Design the thermal insulation under the heating plate of a small laboratory dry bath. It should keep the heat of a 40 W foil heater in the plate and away from the wiring and case below. Positions are from the centre of the plate's underside, x forward, y sideways.

- Plate: 70 mm in x, 80 mm in y.
- Heater: 44 x 68 mm, 0.5 mm thick, bonded on centrally. Two leads leave its front edge.
- Plate screws: at x ±30.5, y ±35, with 7 mm washers, driven from below afterwards.
- Thermal fuse and clip: x 25 to 33, y -8 to 16, standing 4.3 mm down.
- Case posts: from 41 mm out in y.
- Wiring under the heater: 11 mm below the plate.
- Heater face at 110 °C; in a fault, hotter until the 125 °C fuse opens. The case's outside must stay below 60 °C.
- Yearly need: 3,000.

Heat that leaves downward is lost to the tubes and warms the case, so I cover the whole heater and most of the plate. I use self-adhesive silicone foam rated for 200 °C, which leaves a margin over the 125 °C fuse. It sticks to the heater and needs no screws. A steel-rule die cuts the flat outline.

At 5 mm thick, with a conductivity of about 0.07 W/mK and 60 K across it, the foam passes 0.07 x 0.0045 x 60 / 0.005 = 3.8 W, a tenth of the heater's power. About 5.5 mm of air remains above the wiring.

The front edge lies at x = 23.5, which is 1.5 mm past the heater and 1.5 mm short of the fuse and clip. Foam laid over those would be held off the plate. At the rear the foam reaches the plate's edge, with two corner notches that leave 1 mm round the washers. All corners have 2 mm radii.

The part in CadQuery (millimetres):

```python
"""Insulation. Silicone foam under the whole heater and most of the plate, clear of the screws and the thermal fuse.
The foam's underside lies at z = 0, 5.5 mm below the plate's; its top sticks to the heater"""

import cadquery as cq

PLATE_L = 70
PLATE_W = 80
PLATE_GRID = (61, 70, 2, 2)
FOAM_T, FOAM_FRONT, FOAM_PLAY = 5, 23.5, 4.5

foam = (
    cq.Workplane("XY", origin=(-PLATE_L / 2, 0, 0))
    .box(FOAM_FRONT + PLATE_L / 2, PLATE_GRID[1] - 2 * FOAM_PLAY, FOAM_T, centered=(False, True, False))
    .union(
        cq.Workplane("XY", origin=(FOAM_PLAY - PLATE_GRID[0] / 2, 0, 0))
        .box(FOAM_FRONT + PLATE_GRID[0] / 2 - FOAM_PLAY, PLATE_W, FOAM_T, centered=(False, True, False))
    )
    .edges("|Z")
    .fillet(2)
)

result = foam
```
